Subject: body of the oil tank in a beading machine's power pack, 60 a year. It holds 12 litres of hydraulic oil at normal pressure.

Use the cabinet floor under the tank's centre as datum. Two end plates, 3 mm thick, have their outer faces 200 mm to each side along the length, and carry the tank with its underside 15 mm up. A rim frame lies on top at 200 mm; its opening is 394 x 234 mm and its outside 280 mm wide. All of these are welded to the body.

Two threaded sockets sit in the front wall, 100 mm left of centre, at heights of 150 mm for the level glass and 42 mm for the drain. Each has a 26 mm spigot that is 3 mm long. The pump hangs from the lid, down to 65 mm. Leaks are not acceptable, and the pack is pulled out through a door for service.

Every seam in a tank can leak, so floor, front and back are one piece. A 3 mm S235 sheet is laser cut and folded twice to a trough. That leaves no seam along the floor, only those at the end plates, the rim and the sockets.

The trough is 394 mm long, to fit between the end plates, and 240 mm wide outside, so its inside lines up with the rim's 234 mm opening. From the floor to 200 mm it holds nearly 17 litres. The 12 litres stand about 130 mm deep, which puts the level at the upper socket, and the pump reaches about 80 mm into the oil.

The wall is 3 mm, as long as the sockets' spigots, which end flush inside. The two 26 mm holes are cut in the flat sheet. The bends have a 3 mm inner radius.

With the drain at 42 mm, about 13 mm of oil stays on the floor and has to be wiped out.

The model, in FreeCAD:

```python
"""Tank shell."""

import FreeCAD as App
import Part
from FreeCAD import Vector

TANK_L = 400
TANK_W = 240
TANK_H = 200
TANK_T = 3
TANK_LEG = 15
TANK_SOCKETS = [(-100, 150), (-100, 42)]
SOCKET_SPIGOT = 26
PY = Vector(0, 1, 0)


def trough(width, bottom, radius):
    """A solid block up to the rim, with its two long bottom edges rounded."""
    length = TANK_L - 2 * TANK_T
    block = Part.makeBox(length, width, TANK_H - bottom, Vector(-length / 2, -width / 2, bottom))
    edges = [
        e for e in block.Edges
        if abs(e.CenterOfMass.x) < 0.01 and abs(e.CenterOfMass.z - bottom) < 0.01
    ]
    return block.makeFillet(radius, edges)


outside = trough(TANK_W, TANK_LEG, 2 * TANK_T)
inside = trough(TANK_W - 2 * TANK_T, TANK_LEG + TANK_T, TANK_T)
part = outside.cut(inside)

for x, z in TANK_SOCKETS:
    part = part.cut(Part.makeCylinder(SOCKET_SPIGOT / 2, TANK_T, Vector(x, -TANK_W / 2, z), PY))

result = part.removeSplitter()
Part.show(result)
```
